Inside a book bin, a tray on springs sinks as books pile up. A scissor linkage on each side keeps it level; this is one of the two crossing arms in a linkage.

- Each end carries a plastic bobbin, a pivot at one end and a slider at the other, held by an M6 screw from one side. The screws' axes are 540 mm apart.
- Midway, the arm turns on a plastic journal, 12 mm across and 5 long. It stands on a 20 mm collar on the crossing arm, and its outer end is open. The end bobbins of both arms run in tracks, whose webs they hold between arm and head with 2 mm of side play, so the arm can stand up to 2 mm off the collar.
- Travel: from about 38° to nearly flat. When flat, the middle lies 36 mm from both the bin's floor and the tray, and the end axes pass 18 mm from the nearest metal.
- Worst load: 600 N of books, centred 150 mm towards one end of the tray, shared by two linkages.
- Dusty, dry, never greased. 200 a year.

The books' moment is 600 × 0.15 = 90 N m. Two linkages share it, and each arm bends most at its middle, with a quarter of it: 22.5 N m. Towards the ends the bending falls to nothing, so the arm tapers from 32 mm deep at the middle to 18 mm at the ends. Both fit the room when the linkage lies flat.

It is laser-cut from 4 mm S235. At the middle hole the section modulus is about 640 mm³, and the stress 35 MPa. On the 5 mm journal, 4 mm of steel leaves 1 mm to spare. With the arm 2 mm off the collar, the hole still bears over 3 mm, and the end bobbins' heads keep it from going further. The journal's load, at most 2 × 45 / 0.43 = 210 N, then presses on 12 × 3 mm with 6 MPa, which is little for plastic.

The middle hole is 12.4 mm, a loose fit that tolerates dust and zinc plating; steel on plastic needs no grease. The end holes are tapped M6 in the plate itself, so the bobbins' screws need no nuts on the far side.

The part in build123d (millimetres):

```python
"""Outer scissor arm."""

import math
from build123d import *

SCISSOR_L = 540
SCISSOR_T = 4
SCISSOR_MID_R = 16
SCISSOR_END_R = 9
BOBBIN_D = 12
BOBBIN_PLAY = 0.4
HANGING = (Align.CENTER, Align.CENTER, Align.MAX)


def level(z):
    return Plane.XY.offset(z)


def pair(x, y):
    return [(x, y), (-x, y)]


def drill(face, spots, d, depth):
    with Locations(face), Locations(*spots):
        Cylinder(d / 2, depth, align=HANGING, mode=Mode.SUBTRACT)


SCISSOR_ENDS = pair(SCISSOR_L / 2, 0)
middle_d = BOBBIN_D + BOBBIN_PLAY

lean = math.asin((SCISSOR_MID_R - SCISSOR_END_R) / (SCISSOR_L / 2))
u, v = math.sin(lean), math.cos(lean)
side = [(SCISSOR_MID_R * u, SCISSOR_MID_R * v), (SCISSOR_L / 2 + SCISSOR_END_R * u, SCISSOR_END_R * v)]
side += [(x, -y) for x, y in side[::-1]]
with BuildPart() as arm:
    with BuildSketch():
        Polygon(*side, *[(-x, -y) for x, y in side], align=None)
        with Locations(*SCISSOR_ENDS):
            Circle(SCISSOR_END_R)
    extrude(amount=SCISSOR_T)
    drill(level(SCISSOR_T), SCISSOR_ENDS, 6, SCISSOR_T)
    drill(level(SCISSOR_T), [(0, 0)], middle_d, SCISSOR_T)

result = arm.part
```
